- Carries one driven wheel's axle and gear motor on the wall of a sealed mower chassis.
- Datum: the chassis port's outer face, on the axle line.
- Port: 54.9 mm hole; four 4.2 mm thread-forming screws at ±35 level, ±22 upright. A 1.5 mm rubber gasket lies between, to be squeezed to 1.2; it has 8 mm holes round the screws.
- Gear motor inside: 48 mm body, pilot 21 x 2 mm, four M4 threads on a 40 mm circle, 12 mm shaft.
- On the shaft: ball bearing 12 x 24 x 6, then shaft seal 12 x 26 x 7 outside it.
- The wheel's hub begins 30.5 mm out.
- Loads: 148 N upward at the wheel, 46 mm out; 12 N m peak motor torque.
- Hosed to IPX5. 40,000 a year.

The wheel's 148 N at 46 mm tips the housing with 6.8 N m. Across screws 44 mm apart that is about 77 N on each lower one, and the motor's torque adds 73 N sideways. A moulding in PA6-GF30 carries this, and one mould forms every seat.

The flange is 86 x 66 x 4 mm. Four feet, 1.2 mm high, stop the screws from crushing the gasket. A 6 mm pilot enters the port, and inside it a 48.4 mm pocket takes the gearbox.

Outside, a 31 mm boss holds the bearing and then the seal, with its end under 19 mm from the port, clear of the hub. Four ribs, 7 mm high, run from the boss toward the screws and stiffen the thin flange. The bearing's seat is reamed to 23.97 mm for a light press, since a moulded bore alone would vary too much.

Water could also creep along the M4 screws, so each hole has a recess for a small O-ring against the gearbox.

The model, in CadQuery:

```python
"""Axle housing. z = 0 is the flange's inner face, 1.2 mm outside the port's outer face; z points out along the axle, x is level and y upright."""

import math
import cadquery as cq

BIG_CLEAR = 4.6
PORT_Y = 171
PORT_D = 54.4
PORT_SCREWS = ((35, 22), (35, -22), (-35, 22), (-35, -22))
GASKET = 1.5
HOUSING_Y = PORT_Y + 0.8 * GASKET
HOUSING = (86, 66, 4)
GEARBOX_D = 48
GEARBOX_PCD = 40
B6901 = (12, 24, 6)
LIP_SEAL = (12, 26, 7)
SEAT_GRIP = 0.03
SCREW_RING = (5, 1)
SQUEEZED = 0.75


def tan(degrees):
    return math.tan(math.radians(degrees))


def posts(points, d, root, tip, draft=1.0):
    """Round bosses or holes from level root to level tip, d across at the tip."""
    height = abs(tip - root)
    cone = cq.Solid.makeCone(
        d / 2 + height * tan(draft), d / 2, height,
        cq.Vector(0, 0, root), cq.Vector(0, 0, 1 if tip > root else -1),
    )
    return cq.Workplane("XY").pushPoints(points).eachpoint(cone)


def rib(a, b, root, tip, width):
    """A rib from a to b that is width thick at its tip."""
    dx, dy = b[0] - a[0], b[1] - a[1]
    return (
        cq.Workplane("XY")
        .rect(math.hypot(dx, dy), width + 2 * (tip - root) * tan(0.6))
        .extrude(tip - root, taper=0.6)
        .rotate((0, 0, 0), (0, 0, 1), math.degrees(math.atan2(dy, dx)))
        .translate(((a[0] + b[0]) / 2, (a[1] + b[1]) / 2, root))
    )


thick, end = HOUSING[2], HOUSING[2] + B6901[2] + LIP_SEAL[2] + 0.5
seat_end = thick + B6901[2] + 0.3
centre = [(0, 0)]

flange = cq.Sketch().rect(*HOUSING[:2]).vertices().fillet(9)
housing = (
    cq.Workplane("XY")
    .placeSketch(flange)
    .extrude(thick, taper=2)
    .union(posts(centre, PORT_D - 0.5, 0, -6))  # pilot in the chassis port
    .cut(posts(centre, GEARBOX_D + 0.4, -6, 0))
    .union(posts(PORT_SCREWS, 7.6, 0, PORT_Y - HOUSING_Y))  # feet through the gasket, which the screws clamp
    .union(posts(centre, LIP_SEAL[1] + 5, thick, end))
)
for x, y in PORT_SCREWS:
    housing = housing.union(rib((x * 0.33, y * 0.33), (x * 0.84, y * 0.84), thick, thick + 7, 2.6))

# seat of a 6901 bearing
seat_r, lead = (B6901[1] - SEAT_GRIP) / 2, 0.4
bearing_seat = (
    cq.Workplane("XZ")
    .polyline([(0, thick), (seat_r, thick), (seat_r, seat_end - lead), (seat_r + lead, seat_end), (0, seat_end)])
    .close()
    .revolve(360, (0, 0, 0), (0, 1, 0))
)

housing = (
    housing
    .cut(posts(centre, 21.1, 0, thick, 2))
    .cut(bearing_seat)
    .cut(posts(centre, 21, thick, thick - 0.5, 55))
    .cut(posts(centre, LIP_SEAL[1] - 0.3, end, seat_end, 0.8))  # seat of a 12 x 26 x 7 lip seal
)

housing = (
    housing
    .copyWorkplane(cq.Workplane("XY", origin=(0, 0, thick)))
    .pushPoints(PORT_SCREWS)
    .hole(BIG_CLEAR)
)

# gearbox screws, with seats of 5 x 1 O-rings
housing = (
    housing
    .copyWorkplane(cq.Workplane(cq.Plane((0, 0, 0), (1, 0, 0), (0, 0, -1))))
    .polarArray(GEARBOX_PCD / 2, 0, 360, 4)
    .cboreHole(4.5, SCREW_RING[0] + 2.2 * SCREW_RING[1], SQUEEZED * SCREW_RING[1], thick)
)

result = housing
```
